This is the back of the left ear on a plush cat's head, the brown one, 50,000 a year. Measure from the head's centre, seen from the front, x to the right and z up. The head's outline is nearly an ellipse, 90 wide and 78 high, with 5 mm of pile. The ear's root runs between (−16.5, 36) and (−42.5, 13) and is caught in the head's seam, in the plane y = 0.

In that plane a front strip is sewn to the ear's edge; it will be cut to your outline. A fibre pad reaches 3.6 mm behind the plane and must fit inside. Head and ears together may be 100 wide and 90 high. The ear gets stroked, squeezed and crushed in bags, and must spring back without any stiffener.

Brown plush, cut flat to a pattern and shaped over a pad, gives a soft hollow shell that the fibre pushes back into form. The backing and pile take 3 mm. With 4 mm of hollow behind the seam for the pad, the ear is 7 mm deep, and its rear edge is fully rounded.

I lean its axis 47 degrees outward, roughly square to the head there. The tip has an 8 mm radius and runs into long 45 mm arcs, so the ear reads as a cat's and not a bear's. It stands about 13.5 mm out of the pile. At that size it reaches 44.9 mm sideways and 39 mm up, so it hardly adds to the head's own size.

The lower edge follows the head 1.8 mm below the pile's surface, which hides the seam. The model stops there, because it shows the ear sewn and padded, without the plush that lies in the seams. Plush cut to that edge would end at least 3.2 mm short of the underside of the head's 5 mm layer, and the head's seam couldn't catch it. The seam also lies 4 mm in front of the backing of the ear's rear wall, which makes the way to it √(3.2² + 4²) = 5.1 mm. So the flat pattern carries the root on by 5.1 mm to the head's seam, and adds a 5 mm allowance there and round the ear's edge. At the root the plush is thus cut 5.1 + 5 = 10.1 mm beyond the modelled edge.

The model, in CadQuery:

```python
"""Brown ear, as it stands when sewn and padded.

The flat pattern carries the root on by 5.1 mm to the head's seam, and adds a 5 mm allowance there and round the ear's edge.
"""

import math
import cadquery as cq

HEAD_W = 90
HEAD_H = 78
CROWN_N, CHEEK_N = 2.05, 2.3  # fullness of the upper and lower outline; 2 is an ellipse
EAR_X, EAR_Z, EAR_LEAN = 32.5, 26.8, 47
EAR_H, EAR_TIP_R, EAR_SIDE_R, EAR_TIP_ANGLE = 14, 8, 45, 42
EAR_T = 3
EAR_CORNERS = [(16.5, 36), (42.5, 13)]
EAR_BACK = 7
EAR_ROOT = 12
EAR_SINK = 1.8
FAR = 120


def fuller(n, depth):
    """The fullness that keeps a layer evenly thick at that depth under the fur."""
    r = HEAD_H / 2
    return 1 / (0.5 - math.log2(1 + (2 ** (0.5 - 1 / n) - 1) * r / (r - depth)))


def polar(angle, n):
    c, s = math.cos(math.radians(angle)), math.sin(math.radians(angle))
    r = (abs(c) ** n + abs(s) ** n) ** (-1 / n)
    return r * c, r * s


def outline(depth):
    """The head's outline from the front, at that depth under the fur."""
    ring = [polar(t, fuller(CROWN_N if 0 < t < 180 else CHEEK_N, depth)) for t in range(-135, 225, 15)]
    a, c = HEAD_W / 2 - depth, HEAD_H / 2 - depth
    return cq.Workplane("XZ").spline(
        [(a * u, c * v) for u, v in ring],
        periodic=True,
        parameters=list(range(len(ring) + 1)),
        makeWire=True,
    )


def ear_plane(side, y=0.0):
    lean = math.radians(-side * EAR_LEAN)
    return cq.Plane(
        origin=(side * EAR_X, y, EAR_Z),
        xDir=(math.cos(lean), 0, math.sin(lean)),
        normal=(0, -1, 0),
    )


def ear_outline(plane, inset):
    """A round tip between two long arcs."""
    lean = math.radians(EAR_TIP_ANGLE)
    tip_y = EAR_H - EAR_TIP_R
    tip_r, side_r = EAR_TIP_R - inset, EAR_SIDE_R - inset
    sx, sy = tip_r * math.sin(lean), tip_y + tip_r * math.cos(lean)  # shoulder
    cx = -(EAR_SIDE_R - EAR_TIP_R) * math.sin(lean)  # centre of the long arc
    cy = tip_y - (EAR_SIDE_R - EAR_TIP_R) * math.cos(lean)
    root_x = cx + math.sqrt(side_r**2 - (cy + EAR_ROOT) ** 2)
    middle = (math.pi / 2 - lean + math.asin((-EAR_ROOT - cy) / side_r)) / 2
    mx, my = cx + side_r * math.cos(middle), cy + side_r * math.sin(middle)
    return (
        cq.Workplane(plane)
        .moveTo(-sx, sy)
        .threePointArc((0, EAR_H - inset), (sx, sy))
        .threePointArc((mx, my), (root_x, -EAR_ROOT))
        .lineTo(-root_x, -EAR_ROOT)
        .threePointArc((-mx, my), (-sx, sy))
        .close()
    )


def ear_pillow(side, rise, inset, skirt=3.0):
    """Half an ear with a rounded edge: it rises to y = rise from the seam, less the inset all round."""
    return (
        ear_outline(ear_plane(side, rise - inset), inset)
        .extrude(rise - inset + skirt)
        .faces(">Y")
        .edges("%CIRCLE")
        .fillet(rise - inset)
    )


def ear_root(side):
    """What the ear's lower edge is cut back by: it follows the head just under the pile's surface."""
    (ax, az), (bx, bz) = ((side * x, z) for x, z in EAR_CORNERS)
    corners = (
        cq.Workplane("XZ")
        .polyline([(2 * ax - bx, 2 * az - bz), (2 * bx - ax, 2 * bz - az), (0, 0)])
        .close()
        .extrude(FAR / 2, both=True)
    )
    return outline(EAR_SINK).extrude(FAR / 2, both=True).union(corners)


side = -1

slab = cq.Workplane("XY").box(2 * FAR, FAR, 2 * FAR).translate((0, -FAR / 2, 0))

result = (
    ear_pillow(side, EAR_BACK, 0)
    .cut(ear_pillow(side, EAR_BACK, EAR_T))
    .cut(slab)
    .cut(ear_root(side))
)
```
